A small circuit board with a slotted light switch reads a disc in a model car. It hangs under an aluminium brace, and this part goes between the two.

The datum is the switch's centre, measured backward along the board. Board and brace both have holes for M2 screws at 11 and 24 mm, on the centre line. The board's upper face must lie 2.5 mm under the brace to put the switch at the right height over the disc. That face carries solder joints: the switch's lie within 7 mm of the datum, the socket's beyond 29.9 mm. They mustn't touch metal or be pressed on.

The load is only the board's few grams, plus a tug when its plug is pulled. Expect vibration and dust. We build 12 cars a year with one each.

The gap has to be exact, and the solder joints must stay free and insulated. Two loose spacers would do it, but they are fiddly to hold upside down. One small nylon bar takes both screws, so there is only one piece to hold.

It is printed in PA12 powder, 2.5 mm thick. Nylon doesn't conduct, and a piece this small costs the printer almost no room.

The bar is 5.6 mm wide with round ends, and has two 2.4 mm holes 13 mm apart. It runs from 8.2 to 26.8 mm behind the switch's centre. That keeps it more than 1 mm from the switch's joints and about 3 mm from the socket's, while each screw still clamps on nylon all round.

CAD program (CadQuery, mm):

```python
"""Encoder bracket."""

import cadquery as cq

CLEAR_SMALL = 2.4
BOARD_GAP = 2.5
BOARD_HOLES = (-11, -24)

result = (
    cq.Workplane("XY")
    .moveTo(sum(BOARD_HOLES) / 2, 0)
    .slot2D(BOARD_HOLES[0] - BOARD_HOLES[1] + 2 * 2.8, 2 * 2.8)
    .extrude(BOARD_GAP)
    .cut(
        cq.Workplane("XY")
        .pushPoints([(x, 0) for x in BOARD_HOLES])
        .circle(CLEAR_SMALL / 2)
        .extrude(BOARD_GAP)
    )
)
```
